- Moves a torch holder along a toothed rack when its knob is turned. The same part serves height and reach: 1,200 a year.
- Datum: the middle of the rack, along the pinion's axis. The rack is 10 mm wide, module 1, 20 degrees; its pitch line is 8.5 mm from the axis.
- Knob side: the pinion goes in through a 20 mm bore, which a bush with a 10 mm bore then closes from 6 to 31 mm.
- The knob's hub starts at 32.2 mm and has room for a shaft up to 51 mm. A 3 mm cross pin sits at 41.2 mm.
- Far side: an 8 mm bore from 6.2 mm on. In one housing it is blind at 17 mm. In the other it ends at 12 mm, where a washer and an M4 × 8 screw keep the pinion in.
- Torque: about 0.6 N m, by hand.

A pitch radius of 8.5 mm at module 1 means 17 teeth. Their tips are 19 mm across, so the pinion slides in through the 20 mm bore in one piece with its shaft. One turn of the knob moves the holder 53 mm.

The teeth are 12 mm wide and overlap the 10 mm rack by 1 mm on each side. At 0.6 N m they carry only 0.6 / 0.0085 = 70 N, so free-cutting steel needs no hardening. The shaft is turned, the teeth are hobbed on it, and the whole part is zinc plated.

The knob's end is 10 mm in diameter and reaches 50 mm from the datum, cross-drilled for the pin. The far end is an 8 mm stub that stops at 12.2 mm. In the open housing this lets the washer tighten against the stub and leaves 0.2 mm of play. In the blind one it ends short of the bottom. Its M4 thread is simply left empty there.

The part in CadQuery (millimetres):

```python
"""Rack pinion. The same for height and feed; z = 0 is the middle of its teeth."""

import math
import cadquery as cq

PITCH = {3: 0.5, 4: 0.7, 5: 0.8, 6: 1, 8: 1.25, 12: 1.75}
CORE = {3: 2.5, 4: 3.3, 5: 4.2, 6: 5, 8: 6.8, 12: 10.2}  # tap drills
EDGE = 0.5  # lead-in chamfer, and the break of an edge that a hand meets
RUN = 0.05  # play of a running fit, off the shaft
END_PLAY = 0.2
PRESSURE_ANGLE = 20
BACKLASH = 0.1
RACK_MODULE = 1
FEED_TEETH, FEED_W, FEED_SHAFT, FEED_STUB, FEED_END, FEED_THREAD = 17, 12, 10, 8, 50, 8
BOSS_BACK = 12
BOSS_FRONT = 24
COLLAR_T = 7
DISC_FITTED = 0.7
SHIM_T = 0.5
KNOB_Z = BOSS_FRONT + COLLAR_T + DISC_FITTED + SHIM_T
KNOB_PIN = 9


def polar(radius, angle):
    return radius * math.cos(math.radians(angle)), radius * math.sin(math.radians(angle))


def rod(diameter, z0, z1):
    return cq.Workplane("XY", origin=(0, 0, z0)).circle(diameter / 2).extrude(z1 - z0)


def tapped(thread, depth, z):
    """A blind thread up from z, and the drilled room above it."""
    return rod(thread, z, z + depth).union(rod(CORE[thread], z, z + depth + 2.5 * PITCH[thread]))


def gear_outline(module, teeth, backlash):
    """Involute teeth, the first on +x."""
    pitch, angle = module * teeth / 2, math.radians(PRESSURE_ANGLE)
    base, root, tip = pitch * math.cos(angle), pitch - 1.25 * module, pitch + module

    def half(radius):
        roll = math.acos(base / max(radius, base))
        return math.degrees((math.pi * module / 2 - backlash) / (2 * pitch) + math.tan(angle) - angle - math.tan(roll) + roll)

    step = 360 / teeth
    outline = cq.Workplane("XY").moveTo(*polar(root, -half(root)))
    for k in range(teeth):
        middle = 360 * k / teeth
        outline = (
            outline.lineTo(*polar(base, middle - half(base)))
            .threePointArc(polar(pitch, middle - half(pitch)), polar(tip, middle - half(tip)))
            .threePointArc(polar(tip, middle), polar(tip, middle + half(tip)))
            .threePointArc(polar(pitch, middle + half(pitch)), polar(base, middle + half(base)))
            .lineTo(*polar(root, middle + half(root)))
            .threePointArc(polar(root, middle + step / 2), polar(root, middle + step - half(root)))
        )
    return outline.close()


stub = -BOSS_BACK - END_PLAY
pinion = (
    gear_outline(RACK_MODULE, FEED_TEETH, BACKLASH)
    .extrude(FEED_W / 2, both=True)
    .union(rod(FEED_STUB - RUN, stub, 0).faces("<Z").edges().chamfer(EDGE))
    .union(rod(FEED_SHAFT - RUN, 0, FEED_END).faces(">Z").edges().chamfer(EDGE))
    .cut(tapped(4, FEED_THREAD, stub))
    .cut(cq.Workplane("YZ", origin=(0, 0, KNOB_Z + KNOB_PIN)).circle(3 / 2).extrude(FEED_SHAFT, both=True))
)

result = pinion
```
